- Carries a servo motor's rotor and drives the machine.
- Datum: mounting face; x rearward, in mm.
- Output: plain, 24 k6 × 50 forward of the face, M8 centre thread.
- Seal lip on 30 diameter, x = 3 to 10.
- Front bearing 30 × 62 × 16 from x = 14, locked both ways. Rear bearing 20 × 47 × 14 from x = 236.
- Rotor core: 35 bore (+0.015/-0.055), x = 48 to 164 with its end plates; two opposite 8 × 7 × 90 keys, centred on x = 106, clock it.
- Encoder at x = 261: 1:10 taper plug, 9.25 at the mouth and 10 long, drawn in by an M5 screw reaching 18 deep.
- 43 N m peak; 800 N across at x = -25; 200 N rearward on the output end; up to 5,000 rpm.
- 5,000 a year.

The given 24 mm end is the weakest place. At its shoulder 800 N × 25 mm gives 15 MPa in bending, and 43 N m gives 16 MPa in torsion. Plain C45 is ample, and it can be hardened locally under the seal lip. The shaft is turned from bar and its seats ground between centres. The rear end has no centre of its own, so a plug with a centre hole is drawn into the encoder taper for grinding.

A collar of 39 mm does two jobs: the front bearing stops against one side and the rotor's front end plate against the other. A circlip groove of 28.6 mm locks the bearing from the front. Behind the collar every diameter steps down, so core and rear bearing are pressed on from the rear.

The core seat is 35.04 mm, larger than the loosest bore, so friction carries the torque. The two keyways, 4 mm deep, only clock the core, and being opposite they balance.

The rear end has an 11 mm deep taper, 1 mm more than the plug, so the plug seats on its flanks. The M5 thread behind it runs to 20 mm.

The part in build123d (millimetres):

```python
"""Shaft, built along z: z is the x of the brief, 0 at the mounting face and rising rearward."""

import math
from build123d import *

LEAD = 0.5  # lead-in chamfers
FRONT_BEARING, FRONT_BEARING_X = (30, 62, 16), 14  # 6206, locked
REAR_BEARING, REAR_BEARING_X = (20, 47, 14), 236  # 6204, sliding
COLLAR_X = FRONT_BEARING_X + FRONT_BEARING[2]
K5 = 0.01  # shaft seats over the bearing's bore
STACK_L = 112
STACK_X = 50
CORE_BORE = 35
CORE_GRIP = 0.04
KEYS, KEY_W, KEY_H, KEY_L = 2, 8, 7, 90  # DIN 6885 A; they clock the rotor core, and balance each other
KEYWAY_L, KEYWAY_DEPTHS = KEY_L + 0.3, (4, 3.3)
END_PLATE_T = 2
END_D, END_L, CENTRE_TAP = 24, 50, 19
TRACK_D = 29.97  # h11, under the seal
COLLAR_D, NECK_D, STUB_D = 39, 28, 18
CORE_SEAT_X = (STACK_X - END_PLATE_T, STACK_X + STACK_L + END_PLATE_T + 2)
SHAFT_END_X = 261
TAPER_D, TAPER_L, TAPER = 9.25, 10, 0.1  # 1:10 encoder taper
TAPER_TAP = 20


def polar(radius, angle):
    return radius * math.cos(math.radians(angle)), radius * math.sin(math.radians(angle))


def half_section(*contour):
    """The closed half section through (diameter, z) points, to revolve about z."""
    with BuildSketch(Plane.XZ) as section:
        Polygon(*[(d / 2, z) for d, z in contour], align=None)
    return section.sketch


def core_of(contour):
    """The half section between a contour and the axis."""
    return half_section((0, contour[0][1]), *contour, (0, contour[-1][1]))


def ring_groove(d, depth, width, z):
    """A groove about z in a shaft's contour, running toward +z."""
    return [(d, z - width / 2), (d - 2 * depth, z - width / 2), (d - 2 * depth, z + width / 2), (d, z + width / 2)]


SHAFT_CLIP_GROOVE = (28.6, 1.6)  # DIN 471 30 x 1.5
SEAT_D = CORE_BORE + CORE_GRIP
SHAFT_FRONT = [(END_D - 2, -END_L), (END_D + K5, 1 - END_L), (END_D + K5, 0), (TRACK_D - 1, 0), (TRACK_D, 1.2), (TRACK_D, FRONT_BEARING_X - SHAFT_CLIP_GROOVE[1]),
               (FRONT_BEARING[0] + K5, FRONT_BEARING_X), (FRONT_BEARING[0] + K5, COLLAR_X), (COLLAR_D - 1, COLLAR_X), (COLLAR_D, COLLAR_X + LEAD), (COLLAR_D, CORE_SEAT_X[0])]
SHAFT_REAR = [(STUB_D - 1, SHAFT_END_X), (STUB_D, SHAFT_END_X - LEAD), (STUB_D, REAR_BEARING_X + REAR_BEARING[2] + 1.5), (REAR_BEARING[0] + K5, REAR_BEARING_X + REAR_BEARING[2]), (REAR_BEARING[0] + K5, REAR_BEARING_X),
              (NECK_D - 1, REAR_BEARING_X), (NECK_D, REAR_BEARING_X - LEAD), (NECK_D, CORE_SEAT_X[1] + 1), (SEAT_D - 1, CORE_SEAT_X[1] + 1), (SEAT_D, CORE_SEAT_X[1] - 1), (SEAT_D, CORE_SEAT_X[0])]
TAPER_BORE = [(TAPER_D, SHAFT_END_X), (TAPER_D - TAPER * (TAPER_L + 1), SHAFT_END_X - TAPER_L - 1)]
CENTRE_D = 12
KEYWAYS = [Plane(origin=(*polar(CORE_BORE / 2 - KEYWAY_DEPTHS[0], angle), STACK_X + STACK_L / 2), x_dir=(0, 0, 1), z_dir=(*polar(1, angle), 0)) for angle in range(90, 450, 360 // KEYS)]

with BuildPart() as shaft:
    revolve(core_of(SHAFT_FRONT + SHAFT_REAR[::-1]), Axis.Z)
    revolve(half_section(*ring_groove(40, 20 - SHAFT_CLIP_GROOVE[0] / 2, SHAFT_CLIP_GROOVE[1], FRONT_BEARING_X - SHAFT_CLIP_GROOVE[1] / 2)), Axis.Z, mode=Mode.SUBTRACT)
    with Locations(Plane(origin=(0, 0, -END_L), z_dir=(0, 0, -1))):
        CounterSinkHole(4, CENTRE_D / 2, CENTRE_TAP, counter_sink_angle=60)  # M8
    revolve(core_of([*TAPER_BORE, (5, TAPER_BORE[1][1]), (5, SHAFT_END_X - TAPER_TAP)]), Axis.Z, mode=Mode.SUBTRACT)  # M5
    with BuildSketch(*KEYWAYS):
        SlotOverall(KEYWAY_L, KEY_W)
    extrude(amount=KEY_H, mode=Mode.SUBTRACT)

result = shaft.part
```
